Rain must not run into the robot where each arm's turning joint comes up through the top covers. Design the seal for that ring-shaped gap.

Heights are from the top of the joint's fixed flange:

- The flange is 115 mm across. Twelve M4 screw heads, 4 mm high, stand on it in a 102 mm circle.
- Above it rises the joint's fixed body, 90 mm across.
- The deck and covers around it have 120 mm holes. Their upper edges lie between 0 and 7 mm, because the covers slope by 3°. They may sit a millimetre off centre.
- The arm's turret turns overhead, with its underside at 12 mm. It must not rub.

Covers come off for service and go back on over the seal. We build two joints per robot, six a year.

A moulded lip would need a tool, and it would have to follow a sloping edge that is never quite central. A flat ring of closed-cell EPDM foam copes with both, and the laser cuts it from sheet.

The ring is 124 mm outside, so the 120 mm holes squeeze it by 2 mm all round. That takes up a millimetre of misalignment and still touches everywhere. The 89 mm bore grips the 90 mm body.

It is 10 mm thick. That covers the edges, which reach up to 7 mm, and stays 2 mm below the turning turret.

The foam is glued to the fixed flange. It therefore stays put when the covers are lifted off.

The foam must lie flat on the flange, in spite of the twelve screw heads. Nothing presses it down from above, so under a plain ring the 4 mm heads can lift the top to 14 mm, and it then rubs on the turret at 12 mm. The seal is therefore two 5 mm rings glued together. The lower has twelve 8 mm holes on the 102 mm circle, which leave 0.5 mm around each 7 mm head and 1 mm above it. The upper has none, to keep the rain off the screws.

The model, in CadQuery:

```python
"""Swing seal. Closes the ring between the swing joint's reducer and the covers."""

import cadquery as cq

SWING_HOLE = 120
body = 90
pcd = 102
thickness = 10
layer = thickness / 2  # two rings cut from sheet and glued together
head_room = 8  # holes in the lower ring, over the flange's M4 screw heads

plate = (
    cq.Workplane("XY")
    .circle((SWING_HOLE + 4) / 2)
    .circle((body - 1) / 2)
    .extrude(thickness)
)
holes = (
    cq.Workplane("XY")
    .polarArray(pcd / 2, 0, 360, 12)
    .circle(head_room / 2)
    .extrude(layer)
)

result = plate.cut(holes)
```
